Pilots clamp an action camera of up to 160 g on top of the drone, near the nose. Design what holds it.

It stands on a flat plate; measure x forward from the drone's centre, y from the midplane, and z from the plate's top. Four M3 screws pass through the plate at (68, ±13.6) and (27.2, ±13.6), with 5.7 mm heads, and can hold this part too. The battery's pad ends at x 15.4; stay in front of it.

The camera has two fingers, 3 mm thick and 6.2 mm apart between centres, rounded to a radius of 7.5 mm about an M5 bolt. The owner tightens the bolt by hand from one side, with nothing to hold on the other.

In hard manoeuvres the camera weighs ten times as much, 16 N. In a crash it should give rather than snap. Yearly quantity: 5,000.

Giving in a crash decides the material: TPU, moulded. The price is that the camera nods under load, so the shape has to win back stiffness.

Three prongs stand at x 46.5, about midway between the screws. The middle one is 3 mm thick, with slots of 3.2 mm for the fingers. The bolt's axis is 11 mm up and the slots' floor at 3 mm, so fingers of 7.5 mm radius turn with 0.5 mm to spare.

From each outer prong two buttresses run down toward its front and rear screws. They carry the camera's pull to the screws instead of bending the thin base. At the screws the base is 1.5 mm thick, which leaves a short screw enough thread below.

A boss on the left has a hexagonal pocket 7.6 mm across flats. An M5 nut of 8 mm presses in and can't turn, so the bolt tightens with one hand. How far the camera nods must be tested.

The model, in CadQuery:

```python
"""Action mount."""

import math
import cadquery as cq

NOSE_POST = (68, 13.6)
MID_POST = (27.2, 13.6)
M3_CLEAR = 3.2
DRAFT = math.tan(math.radians(1))  # on a moulding's walls
MOUNT = [(33, 7), (30, 9.5), (25, 10), (23.2, 12), (23.2, 15.4), (25.4, 17.6), (30, 17.6), (38, 13.8), (46, 12.6), (55, 12.6), (64.5, 17.6), (70.2, 17.6), (72.2, 15.5),
         (72.2, 11.6), (69.5, 9.6), (62, 8), (59.5, 5)]
MOUNT_PLINTH = [(33.6, 7.6), (31.6, 10.6), (32.6, 14.6), (38, 13), (46, 11.9), (55, 11.9), (63, 15.4), (64.2, 10), (61.4, 8.6), (58.9, 5.4)]
MOUNT_EAR_T, MOUNT_PLINTH_T = 1.5, 3.4
BUTTRESSES = [[(52, 5, 8.5, 5.2, 8.2, 14), (56, 5, 12.4, 5.6, 9.6, 9.5), (61.4, 8.2, 15.6, 9, 13.8, 6.6), (64.9, 9, 17.2, 9.8, 16, 4.6)],
              [(41, 5, 8.5, 5.2, 8.2, 14), (37, 5, 13.8, 5.6, 10.4, 8), (33, 7.4, 15.8, 8.6, 14, 5.8), (30.3, 9.6, 17, 10.4, 16, 4.4)]]
EYE_X, EYE_Z, EYE_R, EYE_BORE, PRONG_FOOT = 46.5, 11, 7.5, 5.2, 10.5
PRONG_T, PRONG_GAP, PRONG_OUTER, PRONG_FLOOR = 3, 3.2, 8.7, EYE_Z - EYE_R - 0.5  # the camera's fingers are as round as the prongs
NUT_BOSS_R = 6
NUT_BOSS_Y = 12
NUT_POCKET_AF = 7.6
NUT_POCKET_Y = 7


def mirrored(half):
    """A whole outline from its left half."""
    return [*half, *[(x, -y) for x, y in reversed(half) if y]]


def inset(points, by):
    """The outline with each edge moved inward."""
    corners = [cq.Vector(*p) for p in points]
    sense = math.copysign(1, sum(a.cross(b).z for a, b in zip(corners, corners[1:] + corners[:1])))
    moved = []
    for before, corner, after in zip(corners[-1:] + corners, corners, corners[1:] + corners[:1]):
        m, n = (cq.Vector(0, 0, sense).cross(way).normalized() for way in (corner - before, after - corner))
        moved.append((corner + (m + n) * (by / (1 + m.dot(n)))).toTuple()[:2])
    return moved


def tombstone(radius, foot, y=0):
    """A prong seen from the side: round about the eye, spreading to its foot."""
    angle = math.acos(radius / math.hypot(foot, EYE_Z)) - math.atan2(EYE_Z, foot)
    dx, dz = radius * math.cos(angle), radius * math.sin(angle)
    return (
        cq.Workplane("XZ", origin=(EYE_X, y, 0))
        .moveTo(-foot, 0)
        .lineTo(foot, 0)
        .lineTo(dx, EYE_Z + dz)
        .threePointArc((0, EYE_Z + radius), (-dx, EYE_Z + dz))
        .close()
    )


top = EYE_Z + EYE_R
lean, middle, outer = (top - PRONG_FLOOR) * DRAFT * 0.6, PRONG_T / 2, PRONG_T / 2 + PRONG_GAP

# prongs, drafted on their outer sides
drafted = (
    cq.Workplane("YZ")
    .polyline([(PRONG_OUTER, 0), (PRONG_OUTER - 2 * lean, top), (2 * lean - PRONG_OUTER, top), (-PRONG_OUTER, 0)])
    .close()
    .extrude(2 * EYE_X)
)
mount = tombstone(EYE_R, PRONG_FOOT).extrude(PRONG_OUTER, both=True).intersect(drafted)

# nut boss
mount = mount.union(tombstone(NUT_BOSS_R, NUT_BOSS_R + 1, NUT_BOSS_Y).extrude(NUT_BOSS_Y - NUT_POCKET_Y))

# ears and plinth
ears = cq.Workplane("XY").polyline(mirrored(MOUNT)).close().extrude(MOUNT_EAR_T).edges("|Z").fillet(1)
plinth = (
    cq.Workplane("XY", origin=(0, 0, MOUNT_EAR_T))
    .polyline(mirrored(MOUNT_PLINTH))
    .close()
    .workplane(offset=MOUNT_PLINTH_T - MOUNT_EAR_T)
    .polyline(inset(mirrored(MOUNT_PLINTH), 0.8))
    .close()
    .loft(ruled=True)
)
mount = mount.union(ears).union(plinth)

# buttresses
for rows in BUTTRESSES:
    wires = [
        cq.Wire.makePolygon([cq.Vector(x, y, z) for y, z in ((a, 1), (b, 1), (d, high), (c, high))], close=True)
        for x, a, b, c, d, high in rows
    ]
    buttress = cq.Workplane(obj=cq.Solid.makeLoft(wires, True))
    mount = mount.union(buttress).union(buttress.mirror("XZ"))

# slots for the camera's fingers
slot = (
    cq.Workplane("YZ")
    .polyline([(middle, PRONG_FLOOR), (outer, PRONG_FLOOR), (outer + lean, top), (middle - lean, top)])
    .close()
    .extrude(2 * EYE_X)
)
mount = mount.cut(slot).cut(slot.mirror("XZ"))

# screw holes, eye and nut pocket
screws = cq.Workplane("XY").pushPoints(mirrored([NOSE_POST, MID_POST])).circle(M3_CLEAR / 2).extrude(top)
eye = cq.Workplane("XZ", origin=(EYE_X, 0, EYE_Z)).circle(EYE_BORE / 2).extrude(NUT_BOSS_Y, both=True)
nut_pocket = (
    cq.Workplane("XZ", origin=(EYE_X, NUT_POCKET_Y, EYE_Z))
    .polygon(6, 2 * NUT_POCKET_AF / math.sqrt(3))
    .workplane(offset=NUT_POCKET_Y - NUT_BOSS_Y)
    .polygon(6, 2 * (NUT_POCKET_AF + 2 * 0.07) / math.sqrt(3))
    .loft(ruled=True)
)
mount = mount.cut(screws).cut(eye).cut(nut_pocket)

result = mount
```
